Each motor of a small quadcopter needs a landing foot beneath its arm. That makes 1,200 a year. From the motor's axis at the arm's underside, two M2 holes lead up into the motor, 4.5 mm inward and outward along the arm. Two screw heads, 3.5 mm across and 0.6 mm high, stick down 4.5 mm to either side. The arm is 7 mm wide and swells to a 14.6 mm round under the motor.

A guard fixing 5.8 mm across hangs under the arm 12 mm further out. The battery and its strap hang 14.2 mm below the arms and must stay off a flat floor. When a propeller is pressed on, the motor's 1.5 mm shaft has to be supported from below through the foot. A hard landing puts 10 N on one foot, upward or sideways at the floor.

At 16 mm tall the foot keeps the strap 1.8 mm off the floor. It is a hollow PETG shell with 0.8 mm walls and a 1.8 mm roof, open below. It prints upside down on the roof, and because the walls lean inward as they rise, no support is needed.

The outline runs 23.5 mm along the arm: a round toe about the outer screw, a waist that bulges under the motor and a square heel 7 mm wide. The toe ends 8.5 mm out, 0.6 mm short of the guard fixing. Sideways, 10 N at the floor is carried by two long walls of roughly 16 mm² each, some 8 mm apart: 160/(16 x 8) is about 1.3 MPa.

The roof has two 2.2 mm screw holes and two pockets 0.75 mm deep for the motor's screw heads, so it seats flat on the arm. A 3 mm hole in the middle lets a drift reach the shaft.

The model, in build123d:

```python
"""Foot. A hollow skid under each motor, tall enough to keep the battery off the ground.

The origin is on the floor below the motor's axis. x runs outward along the arm, whose underside is at z = FOOT_H.
"""

from math import cos, radians, sin
from build123d import *

M2_CLEAR = 2.2
HEAD_D = 3.5
HEAD_H = 0.6
FOOT_H = 16
MOTOR_PCD = 9
FOOT_HEEL, FOOT_TOP_R, FOOT_SOLE_R, FOOT_WALL, FOOT_ROOF = -15, 6.4, 3.6, 0.8, 1.8
FOOT_TOE_R, FOOT_HEEL_W, FOOT_CORNER = 4, 7, 1.5
DRIFT_D, HEAD_PLAY = 3, 0.15  # a hole through which the shaft is backed up while a propeller is pressed on


def polar(r, angle):
    return r * cos(radians(angle)), r * sin(radians(angle))


def foot_outline(z, waist, toe, inset):
    """A round toe about the outer motor screw, a waist that bulges under the motor and a square heel."""
    heel, half, x, r = FOOT_HEEL + inset, FOOT_HEEL_W / 2 - inset, MOTOR_PCD / 2, FOOT_CORNER - inset
    with BuildSketch(Plane.XY.offset(z), mode=Mode.PRIVATE) as outline:
        with BuildLine():
            for side in (1, -1):
                Spline((heel + r, side * half), (-0.5, side * (waist - inset)), (x + (toe - inset) / 2, side * (toe - inset) * cos(radians(30))),
                       tangents=((1, 0), (cos(radians(30)), -side * sin(radians(30)))))
                RadiusArc((heel, side * (half - r)), (heel + r, side * half), side * r)
            Line((heel, r - half), (heel, half - r))
            ThreePointArc(*[Vector(x, 0) + Vector(*polar(toe - inset, a)) for a in (60, 0, -60)])
        make_face()
    return outline.sketch


sole, top = (0, FOOT_SOLE_R + 0.2, FOOT_SOLE_R), (FOOT_H, FOOT_TOP_R, FOOT_TOE_R)
roof = [a + (b - a) * (1 - FOOT_ROOF / FOOT_H) for a, b in zip(sole, top)]
outer, inner = [foot_outline(*s, 0) for s in (sole, top)], [foot_outline(*s, FOOT_WALL) for s in (sole, roof)]
with BuildPart() as foot:
    loft(outer, ruled=True)
    loft(inner, ruled=True, mode=Mode.SUBTRACT)
    with Locations((-MOTOR_PCD / 2, 0, FOOT_H), (MOTOR_PCD / 2, 0, FOOT_H)):
        Hole(M2_CLEAR / 2, FOOT_ROOF + 0.1)
    with Locations((0, 0, FOOT_H)):
        Hole(DRIFT_D / 2, FOOT_ROOF + 0.1)
    with BuildSketch(Plane.XY.offset(FOOT_H)), PolarLocations(MOTOR_PCD / 2 + HEAD_D / 2, 2, 90):  # room for the motor screws' heads
        SlotCenterToCenter(HEAD_D, HEAD_D + 2 * HEAD_PLAY)
    extrude(amount=-HEAD_H - HEAD_PLAY, mode=Mode.SUBTRACT)

result = foot.part
```
